- Cross wall in a track frame's channel, at the root of the fork that holds the idler.
- Datum: the tensioner's axis, along the channel.
- Channel: 248 mm wide inside; floor 84.8 mm below the axis, roof 100.2 mm above, with 20 mm bends in the top corners.
- At this wall the floor has a window, 65 mm to each side of the axis. A bottom roller turns in it, and its flanges rise almost 5 mm above the floor at the wall's rear face.
- A round spring seat of 159 mm passes through on the axis at assembly.
- In service a yoke 76 mm high enters it, up to 184 mm wide at mid-height and 181 mm at its square upper and lower edges. Its slide lets it shift 1 mm to each side and 0.6 mm up or down.
- Four slide rails end against its front. Each reaches 40 mm in from a side wall; their faces lie 40.6 mm above and below the axis.
- A crossbeam support stands outside the inner wall at this place and brings in part of 32 kN at worst.
- Mud and water get in.
- Yearly need: 400.

A hole of 164 mm lets the spring seat through with 2.5 mm to spare all round. It would leave under 3 mm of steel at its lowest point, and the steel beside that would foul the roller's flanges, so the wall is opened right down and becomes an arch.

The opening for the yoke is 190 mm wide and reaches 48 mm above the axis: about 3 mm free at each side and 10 mm on top. That leaves legs of 29 mm, on which the rails end, and a crown of 18 mm over the round hole.

The rounded corners of the opening set its height. With the top at 42 mm they would leave the yoke's upper edges only 0.9 mm, and a yoke that shifts 1 mm aside and 0.6 mm up would strike them by 0.2 mm. At 48 mm, with the same corner radius, the edges clear the corners by almost 3 mm even when the yoke has shifted.

The plate is 10 mm S355, laser cut and welded to walls, roof and floor, so it keeps the channel square where the crossbeam pushes. Stress will gather at the upper corners of the arch. They have a 12 mm radius, and are the place for strain gauges in the first load test.

CAD program (build123d, mm):

```python
"""Bulkhead. An arch at the root of the idler's fork. The slide rails end on its legs."""

import math
from build123d import *

PITCH = 117
LINK_SEAT, LINK_RAIL = 28, 36  # from the pin line to the shoe, and to the rail
SHOE_T = 6
GROUSER_H = 18
TEETH = 23
LINK_TURN = 720 / TEETH
PITCH_R = PITCH / 2 / math.sin(math.radians(LINK_TURN / 2))
PIN_Z = LINK_SEAT + SHOE_T + GROUSER_H
AXLE_Z = PIN_Z + PITCH_R
ROLLER_D = 100
FOOT_TOP = 34
ROLLER_Z = PIN_Z + LINK_RAIL + ROLLER_D / 2
YOKE_H = 76
SEAT_D = 159
FRAME_W = 260
FRAME_TOP = 375
FRAME_T = 6
FRAME_BEND_R = 20
INSIDE_W = FRAME_W - 2 * FRAME_T
FLOOR_Z = ROLLER_Z + FOOT_TOP
FLOOR_T = 12
BULKHEAD_T, BULKHEAD_HOLE, ARCH_W, ARCH_ABOVE = 10, SEAT_D + 5, 190, YOKE_H / 2 + 10  # the spring pack and the yoke pass through it; the height keeps the arch's round corners off the yoke's edges


def outline(corners, plane=Plane.XY):
    """A sketch from corners (x, y), or (x, y, radius)."""
    with BuildSketch(plane) as sketch:
        with BuildLine():
            Polyline(*[c[:2] for c in corners], close=True)
        make_face()
        for x, y, *radius in corners:
            if radius:
                fillet(sketch.vertices().sort_by_distance((x, y, 0))[0], radius[0])
    return sketch.sketch


ROOM_LOW, ROOM_HIGH = FLOOR_Z + FLOOR_T - AXLE_Z, FRAME_TOP - FRAME_T - AXLE_Z  # inside the box, from the tensioner's axis, which is the origin of what stands in it


def cross_plate(thickness):
    """Fills the channel above the roller plate."""
    half = INSIDE_W / 2
    with BuildPart(mode=Mode.PRIVATE) as wall:
        extrude(outline([(-half, ROOM_LOW), (half, ROOM_LOW), (half, ROOM_HIGH, FRAME_BEND_R), (-half, ROOM_HIGH, FRAME_BEND_R)]), thickness, dir=(0, 0, 1))
    return wall.part


plate = cross_plate(BULKHEAD_T)
with BuildPart() as wall:
    add(plate)
    with BuildSketch():
        with Locations((0, ARCH_ABOVE)):
            RectangleRounded(ARCH_W, FRAME_W, 12, align=(Align.CENTER, Align.MAX))
        Circle(BULKHEAD_HOLE / 2)
    extrude(amount=BULKHEAD_T, mode=Mode.SUBTRACT)

result = wall.part
```
